We need 300 floor plates a year for the stand of a heavy robot arm. Three of them tie each stand to a concrete floor with M16 anchors, three to a plate and at least 200 mm apart.

Take the plate's centre as datum. A levelling pad lies on top, with three 11 mm holes on a 176 mm circle for M10 screws. It reaches 110 mm from the centre. A 140 mm spacer stands on the pad, and one M16 screw comes down through both at the centre. That screw ends up to 17 mm below the pad's underside and must not touch the floor. The anchor nuts have to be reached with a socket beside the pad.

When the arm brakes, the central screw pulls up with as much as 14 kN. The hall is dry. Nothing limits the plate's outline.

The plate has to spread one central pull to three anchors and give the screws their threads. It is a flat part, so I laser-cut it from 20 mm S235 with the anchor holes in the same cut, then drill and tap the rest.

20 mm gives the M16 screw its full 17 mm of thread and keeps its end 3 mm off the floor. The M10 threads also go right through.

The anchors sit on a 424 mm circle in 18 mm holes. That puts them 367 mm apart and leaves about 100 mm from the pad's edge to each anchor's centre, enough for a socket. Three blunt lobes carry them, and the material between is cut straight across.

Each anchor takes 14/3 = 4.7 kN. At the central hole, 212 mm further in, the section is about 360 mm wide net: 4,700 × 212 / (360 × 20²/6) = 42 MPa. Paint is enough in a dry hall.

The part in FreeCAD (millimetres):

```python
"""Foot plate."""

import math
import FreeCAD as App
import Part
from FreeCAD import Vector


def polar(r, angle):
    return r * math.cos(math.radians(angle)), r * math.sin(math.radians(angle))


def ring(d, count, z=0):
    """Places on a pitch circle."""
    return [Vector(*polar(d / 2, 360 * k / count), z) for k in range(count)]


def three_fold(lobe):
    return [polar(math.hypot(x, y), math.degrees(math.atan2(y, x)) + turn) for turn in (0, 120, 240) for x, y in lobe]


FOOT_THICK = 20
FOOT_LOBE = [(184, -82), (246, -16), (246, 16), (184, 82)]
CORNER_RADIUS = 3
ANCHORS = ring(424, 3)
PAD_SCREWS = ring(176, 3)
FOOT_SCREWS = [Vector(0, 0, 0)]
# diameter and places of the through holes
FOOT_CUTS = [(10, PAD_SCREWS), (16, FOOT_SCREWS), (18, ANCHORS)]


def make_foot_plate():
    points = [Vector(x, y, 0) for x, y in three_fold(FOOT_LOBE)]
    foot = Part.Face(Part.makePolygon(points + points[:1])).extrude(Vector(0, 0, FOOT_THICK))
    corners = [e for e in foot.Edges if abs(e.Vertexes[0].Z - e.Vertexes[-1].Z) > FOOT_THICK / 2]
    foot = foot.makeFillet(CORNER_RADIUS, corners)
    holes = [Part.makeCylinder(d / 2, FOOT_THICK, p) for d, places in FOOT_CUTS for p in places]
    return foot.cut(holes)


result = make_foot_plate()
Part.show(result)
```
